Design the axle that joins a robot vacuum's drive wheel to its last gear. Measure everything from the axle's inboard end, which is flush with the wheel's inner face.

The moulded wheel takes the first 11.6 mm; its socket will be shaped to suit your drive. A sintered bush, 5 mm bore, runs from 11.8 to 19.8. The plastic gear has a 4 mm bore from 23 to 32, and a 5.1 mm counterbore from 21.1 to 23. A second bush, 3 mm bore, runs from 32.2 to 36.2, and a wall closes the case at 36.5. Wheel first, then bush, gear and second bush: all go on from the outboard end.

Peak torque is 0.6 N m, either way. The wheel carries up to 20 N, centred 9 mm from the datum. It turns at 80 rpm among dust and some damp. We need 1,000,000 a year, so waste and cycle time count.

The diameters only step down from the wheel outward, which suits cold heading: almost no waste, and quick enough for a million a year. I choose C10C steel with a zinc coat against damp.

The wheel end is a hexagon head, 8 mm across flats and 3.5 long. It turns the plastic on six flats and stops the wheel from sliding off inboard. The shank is 4.96 mm for the first bush, 4 for the gear and 2.96 for the second bush. Short cones join the steps, as steel flows through them more easily than past square shoulders. A plain 4 mm cylinder, held by friction alone, would slip in the gear at 0.6 N m, so the gear's seat has a straight knurl from 23 to 31.2. Its 42 ridges are rolled into the 4 mm shank, to 4.15 mm over the crests and 3.85 in the grooves. They bite 0.075 mm into the gear's bore and press on the plastic with 600 ÷ 2 ÷ (42 × 0.075 × 8.2) = 12 MPa, which it bears easily. The grooves run out on the cone, which leads the gear on.

Torsion is worst in the knurl's grooves: 16 × 600 ÷ (π × 3.85³) = 54 MPa. The wheel's load bends the shank by 20 × 6.8 ÷ 12 = 11 MPa at the first bush. Both are low for this steel. The axle is 36 mm long, so it stays 0.5 clear of the closed wall.

The part in CadQuery (millimetres):

```python
"""Wheel axle."""

import math
import cadquery as cq

THIN = 2.0
CASE_LID = 2.2
CASE_H = 15.0
TRACK = 235.0
WHEEL_W = 18.0
ARM_X = 127.5
AXLE_STEPS, AXLE_AF, AXLE_HEAD = (5.0, 4.0, 3.0), 8.0, 3.5
KNURL, RIDGES = 0.075, 42  # how far the crests stand out from the gear's seat, and the grooves go in; how many ridges
AXLE_FACE = 5.0  # width of the gear's teeth, which bear 48 MPa at the peak of 0.6 N m


def sin(degrees):
    return math.sin(math.radians(degrees))


def cos(degrees):
    return math.cos(math.radians(degrees))


def polar(radius, angle):
    return radius * cos(angle), radius * sin(angle)


WHEEL_FACE = TRACK / 2 + WHEEL_W / 2 - ARM_X  # the wheel's outboard face
WHEEL_BACK = WHEEL_FACE - WHEEL_W
AXLE_GEAR_Z = 8.0
AXLE_SHOULDER = THIN + 2


def make_wheel_axle():
    """A hexagon head in the wheel, a journal, a knurled seat for the gear, a second journal.
    z points outboard; the brief's datum, the inboard end, is at z = -19."""
    big, knurl, tip = (d / 2 for d in AXLE_STEPS)
    end = CASE_H + CASE_LID - 0.2
    crest, seat_end = knurl + KNURL, AXLE_GEAR_Z + AXLE_FACE
    # the ridges' points lie just outside the shank, which leaves the crests a narrow flat
    ridges = [polar(r, 360 / RIDGES * (k + part)) for k in range(RIDGES) for part, r in ((0, crest + 0.02), (0.5, knurl - KNURL))]
    shank = (
        cq.Workplane("XZ")
        .polyline([
            (0, WHEEL_BACK + AXLE_HEAD),
            (big - 0.02, WHEEL_BACK + AXLE_HEAD),
            (big - 0.02, AXLE_SHOULDER - 0.8),
            (crest, AXLE_SHOULDER),
            (crest, seat_end - 0.8),
            (tip - 0.02, seat_end),
            (tip - 0.02, end - 0.3),
            (tip - 0.3, end),
            (0, end),
        ])
        .close()
        .revolve(360, (0, 0, 0), (0, 1, 0))
    )
    head = cq.Workplane("XY", origin=(0, 0, WHEEL_BACK)).polygon(6, AXLE_AF / cos(30)).extrude(AXLE_HEAD)
    # the knurl's grooves
    grooves = (
        cq.Workplane("XY", origin=(0, 0, AXLE_SHOULDER))
        .circle(big)
        .polyline(ridges)
        .close()
        .extrude(seat_end - AXLE_SHOULDER)
    )
    return shank.union(head).cut(grooves)


result = make_wheel_axle()
```
